In each worm drive of the camera head, one part has to hold the stepper and shut the worm's bearing in. The worm's axis is zero; x points to the drive plate, y to the motor.

It screws to the end of the worm carrier, a face from x −13 to 25 and y −14 to 17, with M4 threads at (18.5, ±8). The bearing, a 608 of 22 mm outside diameter, is flush with that face and may push outward with 373 N. An 8 mm shaft comes through, and its pulley starts 5 mm from the face. The motor is a NEMA 17: 42 mm square, 22 mm pilot, M3 holes at 31 mm, axis near (3, 40). Its belt needs 3 mm of take-up. The drive plate is at x 25.5. Dry and greasy inside. 300 a year.

The pulley leaves less than 5 mm, so I take 4 mm sheet, 5052, laser-cut and tumbled. Nothing needs bending or machining.

A 17 mm hole lets the shaft through and leaves a rim that holds the bearing's outer ring only. Both screws are on one side, so the thrust bends the plate: 373 N x 18.5 mm = 6.9 N m. If only the 28 mm beside the bearing carries it, less two 4.5 mm holes, that is 136 MPa, below the roughly 190 at which this sheet yields. A thinner plate of 3 mm would reach 240.

The motor's pilot sits in a slot 22.6 mm wide and its screws in slots of 3.6 mm, all with 3 mm of travel along y, nearly in line with the belt. The outline, 43 x 77 mm, just covers the motor and stops 1 mm short of the drive plate.

CAD program (FreeCAD, mm):

```python
"""Motor plate."""

import FreeCAD as App
import Part
from FreeCAD import Vector

CLEAR = {3: 3.4, 4: 4.5, 5: 5.5, 6: 6.6, 8: 9.0}


def grid(xs, ys):
    return [(x, y) for x in xs for y in ys]


def both(v, about=0):
    return (about - v, about + v)


HEAD_SPLIT = 72
MODULE = 1.5
WORM_TEETH = 50
WORM_D = 18
WORM_CENTRES = (MODULE * WORM_TEETH + WORM_D) / 2
SHIM_T = 0.5
BELT_TRAVEL = 3
CARRIER_FRONT = -13
CARRIER_SIDES = (-14, 17)
CARRIER_BACK = HEAD_SPLIT - WORM_CENTRES - SHIM_T
MOTOR_PLATE_SCREWS = grid([18.5], both(8))
MOTOR_PLATE_T = 4
STEPPER_AT = (3, 40)
STEPPER_HOLES = grid(both(15.5), both(15.5))


def slot(x, y, d):
    """A slot along y, as deep as the plate, with its middle at (x, y)."""
    r = d / 2
    low, high = both(BELT_TRAVEL / 2, y)
    outline = Part.Wire([
        Part.Arc(Vector(x + r, high, 0), Vector(x, high + r, 0), Vector(x - r, high, 0)).toShape(),
        Part.LineSegment(Vector(x - r, high, 0), Vector(x - r, low, 0)).toShape(),
        Part.Arc(Vector(x - r, low, 0), Vector(x, low - r, 0), Vector(x + r, low, 0)).toShape(),
        Part.LineSegment(Vector(x + r, low, 0), Vector(x + r, high, 0)).toShape(),
    ])
    return Part.Face(outline).extrude(Vector(0, 0, MOTOR_PLATE_T))


STEPPER_SCREWS = [(STEPPER_AT[0] + y, STEPPER_AT[1] + z) for y, z in STEPPER_HOLES]


def make_motor_plate():
    """Holds the stepper and shuts the worm's bearings in."""
    y, z = STEPPER_AT
    # (x, y, corner radius)
    corners = [
        (CARRIER_FRONT, CARRIER_SIDES[0], 3),
        (CARRIER_BACK - 0.5, CARRIER_SIDES[0], 2),
        (CARRIER_BACK - 0.5, z + 23, 3),
        (y - 21.5, z + 23, 3),
        (y - 21.5, z - 22, 3),
        (CARRIER_FRONT, z - 28, 3),
    ]
    points = [Vector(cx, cy, 0) for cx, cy, r in corners]
    motor_plate = Part.Face(Part.makePolygon(points + points[:1])).extrude(Vector(0, 0, MOTOR_PLATE_T))
    for cx, cy, r in corners:
        middle = Vector(cx, cy, MOTOR_PLATE_T / 2)
        edges = [e for e in motor_plate.Edges if e.CenterOfMass.distanceToPoint(middle) < 0.001]
        motor_plate = motor_plate.makeFillet(r, edges)

    holes = [Part.makeCylinder(17 / 2, MOTOR_PLATE_T)]
    # the stepper slides to tension the belt
    for places, d in (([STEPPER_AT], 22.6), (STEPPER_SCREWS, CLEAR[3] + 0.2)):
        holes += [slot(px, py, d) for px, py in places]
    holes += [Part.makeCylinder(CLEAR[4] / 2, MOTOR_PLATE_T, Vector(px, py, 0)) for px, py in MOTOR_PLATE_SCREWS]
    return motor_plate.cut(holes)


result = make_motor_plate()
Part.show(result)
```
